Design the hollow shaft that joins a robot joint's motor to its strain wave gear. Zero is the front face of the front ball bearing.

Ahead of zero:
- oil seal for Ø35, lip at 3.8 mm;
- gear cam, bore 27 H6, rear face at 7.5 mm, driven by a 2 mm key and never to creep axially;
- a fixed limit at 18.25 mm.

Behind zero:
- front bearing 30 × 42 × 7, from 0 to 7 mm;
- loose spacer ring, bore 30.1, from 7 to 13 mm;
- motor rotor, bore 28, from 13 to 29 mm, bonded, with a 2 mm key;
- rear bearing 25 × 37 × 7, from 32.5 to 39.5 mm;
- brake hub, bore 24.97, pressed on from 39.5 mm; another part fills its bore beyond 44.8 mm.

A Ø21 tube passes through, turning slowly. Peak torque is 3 Nm, top speed 2,592 rpm, gear thrust 260 N. The shaft enters bearing and seal from the front, against the lip. Quantity: 600 a year.

Torque hardly matters: 3 Nm makes about 1.4 MPa in the nose. Seats, seal track and wall decide the shape. A 22 mm bore clears the tube by 0.5 mm all round and leaves 1.3 mm under the cam's keyway. 42CrMo4 suits that thin wall and can be induction hardened at the seal. The shaft is turned from tube, milled for its keys, hardened and blackened. Journals, track and nose are then ground in one holding, so they share an axis.

Diameters grow from the rear, Ø25.01, 27.95 and 30.01, so rotor and rear bearing go on from that end. A Ø32 shoulder stops the front bearing. From it a 28° taper climbs to the Ø35 track and opens the lip as the shaft enters; full diameter is reached 1 mm before the lip.

The track's front end is the cam's shoulder. The Ø27.03 nose grips the cam by interference against creep, while the key carries torque.

CAD program (build123d, mm):

```python
"""Rotor shaft. Hollow motor shaft, keyed to the rotor and, on its nose, to the cam. It enters its seal against the lip, which its taper opens.

The origin lies in the shaft's rear end, with z toward the cam; the brief's zero is at z = 44.3.
Z_ names are heights over the joint's rear face, 27.2 behind the origin.
"""

from build123d import *

CAM_PRESS = 0.03
SEAT = 0.01  # k5 journal under a bearing's inner ring
BOND = 0.05  # room for retaining compound
EDGE, LEAD = 0.2, 0.3  # broken edge, lead-in
HUB_H = 6
COVER_H, HOUSING_H, BRIM_T, RING_H, STAGE_H = 21, 40.5, 2.5, 15.5, 13
Z_SEAM = HUB_H + COVER_H
Z_BRIM = Z_SEAM + HOUSING_H
Z_RING = Z_BRIM + BRIM_T
Z_RING_FACE = Z_RING + RING_H
Z_FACE = Z_RING_FACE + STAGE_H
FLANGE_H = 9
Z_FLANGE = Z_FACE - FLANGE_H
CAM_W = 7.2
CAM_BORE = 27
CAM_HUB_H = 8
FLEX_H = 27
SPLINE_T = 3.5
SPLINE_PILOT_H = 2.5
SPLINE_H = 11.5
Z_FLEX_RIM = Z_BRIM + FLEX_H
Z_INNER_FACE = Z_FLANGE - SPLINE_T
Z_SPLINE = Z_INNER_FACE - SPLINE_PILOT_H
Z_CAM = Z_FLEX_RIM - LEAD - CAM_W
Z_CAM_HUB = Z_CAM - CAM_HUB_H
SHAFT_SEAL = (35, 42, 4)
FRONT_BEARING = (30, 42, 7)
REAR_BEARING = (25, 37, 7)
BULKHEAD_T = 5.5
PLATE_T = 2
STACK = 15
END_TURN = 3.5
ROTOR_BORE = 28
ROTOR_L = 16
KEY_W, KEY_L, CAM_KEY_L, KEY_SUNK = 2, 10, 6, 1.2
SKIRT_H = 5
Z_SHELF = Z_SEAM + SKIRT_H
Z_BULKHEAD = Z_RING - BULKHEAD_T
Z_BOSS_LIP = Z_BULKHEAD + FRONT_BEARING[2]
Z_STACK = Z_BULKHEAD - PLATE_T - 1 - END_TURN - STACK
Z_ROTOR = Z_STACK + (STACK - ROTOR_L) / 2
SHAFT_BORE = 22
NOSE_FILLET = 0.5
SHOULDER_D, TRACK_TAPER = 32, 2.8  # the 6806's abutment, and from there the ISO 6194-1 lead-in to the shaft seal's track
TUBE_RIM_GAP = 0.25  # between the tube's rim and the gear's output ring
SLEEVE_L = 5.5
Z_TUBE_RIM = Z_SPLINE + SPLINE_H + TUBE_RIM_GAP
Z_SLEEVE = Z_TUBE_RIM - SLEEVE_L
Z_SHAFT_NOSE = Z_SLEEVE - 0.75
Z_ROTOR_KEY, Z_CAM_KEY = Z_STACK + STACK / 2, Z_CAM_HUB + CAM_HUB_H / 2
YOKE_LIP_T = 1
EAR_T = 2.5
AIR_GAP = 0.2
ARMATURE_T = 2
LINING_T = 0.5
BRAKE_CORE_T = 1
WAVE_SPRING_H = 1.5
FLATS_LEAD = 0.5
Z_POLE = Z_SHELF - EAR_T
Z_WAVE_SPRING = Z_POLE + YOKE_LIP_T
Z_REAR_BEARING = Z_WAVE_SPRING + WAVE_SPRING_H
Z_ARMATURE = Z_POLE - AIR_GAP - ARMATURE_T
Z_BRAKE_CORE = Z_ARMATURE - LINING_T - BRAKE_CORE_T
Z_FLATS = Z_BRAKE_CORE - FLATS_LEAD - 0.1
Z_SHAFT = Z_FLATS + 2
SHAFT = [
    (REAR_BEARING[0] + SEAT, Z_SHAFT, LEAD), (REAR_BEARING[0] + SEAT, Z_REAR_BEARING + REAR_BEARING[2]),
    (ROTOR_BORE - BOND, Z_REAR_BEARING + REAR_BEARING[2], LEAD), (ROTOR_BORE - BOND, Z_ROTOR + ROTOR_L + 0.5),
    (FRONT_BEARING[0] + SEAT, Z_ROTOR + ROTOR_L + 0.5, LEAD), (FRONT_BEARING[0] + SEAT, Z_BOSS_LIP), (SHOULDER_D, Z_BOSS_LIP),
    (SHAFT_SEAL[0], Z_BOSS_LIP + TRACK_TAPER), (SHAFT_SEAL[0], Z_CAM_HUB, EDGE),
    (CAM_BORE + CAM_PRESS, Z_CAM_HUB, -NOSE_FILLET), (CAM_BORE + CAM_PRESS, Z_SHAFT_NOSE, 0.5),
    (SHAFT_BORE, Z_SHAFT_NOSE, EDGE), (SHAFT_BORE, Z_SHAFT, EDGE)]


def section(points, datum=0):
    """A half section in the XZ plane, with the height datum at the origin."""
    corners = [(p[0] / 2, p[1] - datum) for p in points]
    with BuildSketch(Plane.XZ) as sketch:
        with BuildLine():
            Polyline(*corners, close=True)
        make_face()
        for point, corner in zip(points, corners):
            if len(point) > 2:
                vertex = sketch.vertices().sort_by_distance((*corner, 0))[0]
                if point[2] > 0:
                    chamfer(vertex, point[2])
                else:
                    fillet(vertex, -point[2])
    return sketch.sketch


def key_outline(length):
    with BuildSketch() as key:
        SlotOverall(length, KEY_W, rotation=90)
    return key.sketch


with BuildPart() as shaft:
    revolve(section(SHAFT, Z_SHAFT), Axis.Z)
    for seat, z, length in ((ROTOR_BORE, Z_ROTOR_KEY, KEY_L), (CAM_BORE, Z_CAM_KEY, CAM_KEY_L)):
        with BuildSketch(Plane.YZ.offset(seat / 2 - KEY_SUNK)):
            with Locations((0, z - Z_SHAFT)):
                add(key_outline(length))
        extrude(amount=KEY_W, mode=Mode.SUBTRACT)

result = shaft.part
```
